Inside a drone's hull a motor controller, 36 x 22 x 8 mm and 26 g, has to stay pressed on a soft thermal pad through landings of 7 g. Measure from the faces of two metal pads on the heat sink, each 12 mm wide and reaching from 18.5 to 26 mm either side of the middle: the controller's far face lies 9.05 mm away when the thermal pad is squeezed correctly, and each metal pad has an M2.5 thread, 22.8 mm from the middle and 3.2 deep, which is open at the far end onto a rubber seal that no screw may touch. A plug 13.2 mm wide enters the middle of one 36 mm side of the controller, and the yearly need is 600.

This is a strap with four fingers, sintered in nylon: it insulates, and its lips and feet come out in one piece without a mould.

The strap is 12 mm wide and 1.6 thick, and its inner face is 9.05 mm from the metal pads. Tightening the feet down therefore sets the thermal pad's squeeze by itself. Its legs stand 0.2 mm off the controller's ends.

Two cross arms end in lips that reach 2.2 mm down the controller's long sides and stop it from creeping out sideways. The arms are 3.5 mm wide and centred 9 mm from the middle, which leaves 14.5 mm between them for the 13.2 mm plug.

The feet are 3.4 mm thick. A 6 mm screw then enters the metal by 2.6 of its 3.2 mm and stops short of the seal.

The model, in build123d:

```python
"""Controller bracket. A strap that presses the controller onto its thermal pad, and four lips that keep it there; z = 0 is the face of the sink's pads, and the bracket hangs below it, toward -z."""

from build123d import *

WALL = 2  # 1.6 to 2.4, and only the outside is exact
SINK_FLANGE = (52, 25, 2)
SINK_PAD, BRACKET_SCREW_X = (7.5, 1.2), 22.8  # length and height of the pads under the bracket's feet
GASKET_T, GASKET_SQUEEZE = 4, 1.4  # the sponge seal between the heat sink and the hull's wall: 21 N in all, and squeezed by 25 to 45% over the wall's scatter
ESC, BRACKET_W, BRACKET_T, BRACKET_FOOT = (36, 22, 8), 12, 1.6, 3.4
BRACKET_LIP, BRACKET_ARM_X, BRACKET_ARM_W = 2.2, 9, 3.5
THERMAL_PAD_T, THERMAL_PAD_SQUEEZE = 3, 0.75  # soft enough to take up the bracket's and the controller's scatter
M25_CLEAR = 2.9
PRINT_PLAY = 0.2
SIDES = (1, -1)
SINK_Z = GASKET_SQUEEZE - GASKET_T - WALL  # the flange's face, under the skin and the gasket
SINK_BACK_Z = SINK_Z - SINK_FLANGE[2]
BRACKET_Z = SINK_BACK_Z - SINK_PAD[1]
ESC_Z = SINK_BACK_Z - THERMAL_PAD_T + THERMAL_PAD_SQUEEZE
BRACKET_SCREWS = [(s * BRACKET_SCREW_X, 0) for s in SIDES]

inner, end, low = ESC[0] / 2 + PRINT_PLAY, SINK_FLANGE[0] / 2, ESC_Z - BRACKET_Z - ESC[2]
side = ESC[1] / 2 + PRINT_PLAY
outer = inner + BRACKET_T
with BuildPart() as bracket:
    with BuildSketch(Plane.XZ):
        Polygon((0, low), (0, low - BRACKET_T), (outer, low - BRACKET_T), (outer, -BRACKET_FOOT), (end, -BRACKET_FOOT), (end, 0), (inner, 0), (inner, low), align=None)
        mirror(about=Plane.YZ)
    extrude(amount=BRACKET_W / 2, both=True)
    with BuildSketch(*[Plane.YZ.shift_origin((0, 0, low)).offset(s * BRACKET_ARM_X) for s in SIDES]):
        Polygon((0, 0), (0, -BRACKET_T), (side + BRACKET_T, -BRACKET_T), (side + BRACKET_T, BRACKET_LIP), (side, BRACKET_LIP), (side, 0), align=None)
        mirror(about=Plane.YZ)
    extrude(amount=BRACKET_ARM_W / 2, both=True)
    with Locations(*BRACKET_SCREWS):
        Hole(M25_CLEAR / 2)

result = bracket.part
```
